Background: a 3D printer's heated bed is a stack, 230 mm square, that rests on three levelling screws. This part is the stiff base of the stack.

Requirements, from the centre of the bed, y to the rear:
- Three M5 levelling screws come from below at (0, -51), (-85, 80) and (85, 80). They must hold in the part itself.
- Four corner holders stand on top. Their M3 screws pass at x = ±95 and ±109, y = ±98.
- Under and between the holders a thin sheet lies on it, which needs support but no closed surface.
- Up to 40 N on one levelling screw, with a 2 kg part at the front edge.
- The bed hangs far ahead of its guides, so the part may weigh 0.6 kg at most.
- No side over 240 mm. Air at 70 °C.
- 20 pieces a year.

Threads for the levelling screws set the thickness. In 6 mm of aluminium an M5 screw finds about seven turns. A full 230 mm square of that plate would weigh 0.85 kg, over the limit, so four windows take out the middle. What remains weighs about 0.49 kg.

The windows leave metal where the load runs: a 24 mm bar through the front screw, a 15 mm cross bar, and wide flanks of 43 mm beside the rear screws. The cross bar is the weakest. With half of the front screw's 40 N in the middle of its 176 mm, simply supported, the stress is 20 × 176 / 4 / (15 × 6² / 6) = 10 MPa. That is small for 5052-H32.

Laser cutting makes the outline and windows from flat plate in one pass, with 8 mm radii in the windows' corners. The eight 3.4 mm holes are drilled afterwards, for round, clean walls, and the three threads are drilled and tapped. Black paint finishes the plate.

The model, in OpenSCAD:

```openscad
// Bed plate.

$fn = 96;

SIDES = [-1, 1];
CORNERS = [for (sy = SIDES, sx = SIDES) [sx, sy]];
CLEAR_3 = 3.4;  // clearance hole
BED = 230;
BED_Y = -35;
FRONT_PIN_Y = -86;
SIDE_PIN_X = 85;
SIDE_PIN_Y = 45;
BED_PLATE_T = 6;
BED_HOLDER_X = 102;
BED_HOLDER_SCREWS = [for (s = SIDES) [s * 7, 17]];
BED_WINDOWS = [
    [[-88, -12], [-88, -5]],
    [[12, 88], [-88, -5]],
    [[-72, -12], [10, 95]],
    [[12, 72], [10, 95]]
];
BED_PINS = [[0, FRONT_PIN_Y], [-SIDE_PIN_X, SIDE_PIN_Y], [SIDE_PIN_X, SIDE_PIN_Y]];

function both(size) = [-size, size];

// A rectangle between limits, its corners rounded.
module block(x, y, r) {
    translate([x[0] + r, y[0] + r])
        offset(r = r)
            square([x[1] - x[0] - 2 * r, y[1] - y[0] - 2 * r]);
}

BED_HOLDER_HOLES = [
    for (c = CORNERS, s = BED_HOLDER_SCREWS)
        [c[0] * BED_HOLDER_X + s[0], c[1] * (BED / 2 - s[1])]
];
thickness = BED_PLATE_T;
holes = concat(
    [for (p = BED_HOLDER_HOLES) [p[0], p[1], CLEAR_3]],
    [for (p = BED_PINS) [p[0], p[1] - BED_Y, 5]]
);
windows = BED_WINDOWS;

linear_extrude(thickness)
    difference() {
        block(both(BED / 2), both(BED / 2), 2);
        for (w = windows)
            block(w[0], w[1], 8);
        for (h = holes)
            translate([h[0], h[1]])
                circle(d = h[2]);
    }
```
